A 130 g camera hangs under a drone's nose, below a thin plastic shell. A pair of these parts carries it from the frame, so that the shell does not have to.

Measure from the underside of the deck plate, downward. The plate is 2.66 mm thick, with a 4.5 mm hole for an M4 screw from above. The inside of the shell's floor is at 88.5 mm. The floor is 2.5 mm thick and the camera's bracket 3 mm; an M4 screw comes up through both on the same axis.

The camera's middle is 24 mm below the floor's underside. Count on a sideways knock of 100 N there, shared by the pair. Some rain gets in. 800 pieces a year.

The knock decides the diameter. Each post takes 50 N at 115 mm from the deck, or 5.8 N m. In a 10 mm bar with an M4 thread the section modulus is 96 mm³, so the stress is 60 MPa, comfortable for 6061-T6. At the deck, the chamfered foot's 4.5 mm radius turns the same moment into about 1.3 kN on the M4 screw.

It is turned from 10 mm bar, faced to 88.5 mm so that the shell's floor is clamped between post and camera without being bent. Turning also squares both ends to the axis.

Both ends carry an M4 thread 10 mm deep, with the core hole drilled three pitches deeper for the tap. The ends are chamfered 0.5 mm, and the part is the same either way up. Anodising deals with the rain.

The part in OpenSCAD (millimetres):

```openscad
// Chin post.

$fn = 96;

PITCH = 0.7;  // M4
CORE = 3.3;
LEAD_IN = 0.5;
BEAM_H = 60;
BEAM_Z0 = 737;
BEAM_Z1 = BEAM_Z0 + BEAM_H;
WALL = 2.5;
NICHE_Z = 706;
POST_D = 10;
POST_L = BEAM_Z1 - NICHE_Z - WALL;
POST_THREAD = 10;
EPS = 0.01;

function drill_depth(depth) = depth + 3 * PITCH;

// A hole from the origin along +z.
module bore(d, depth) {
    translate([0, 0, -EPS])
        cylinder(d = d, h = depth + EPS);
}

// A blind metric thread, with its core hole three pitches deeper.
module tapped(size, depth) {
    bore(size, depth);
    bore(CORE, drill_depth(depth));
}

module chamfered_rod(d, length, chamfer) {
    r = d / 2;
    rotate_extrude()
        polygon([
            [0, 0],
            [r - chamfer, 0],
            [r, chamfer],
            [r, length - chamfer],
            [r - chamfer, length],
            [0, length]
        ]);
}

module post() {
    difference() {
        chamfered_rod(POST_D, POST_L, LEAD_IN);
        tapped(4, POST_THREAD);
        translate([0, 0, POST_L])
            mirror([0, 0, 1])
                tapped(4, POST_THREAD);
    }
}

post();
```
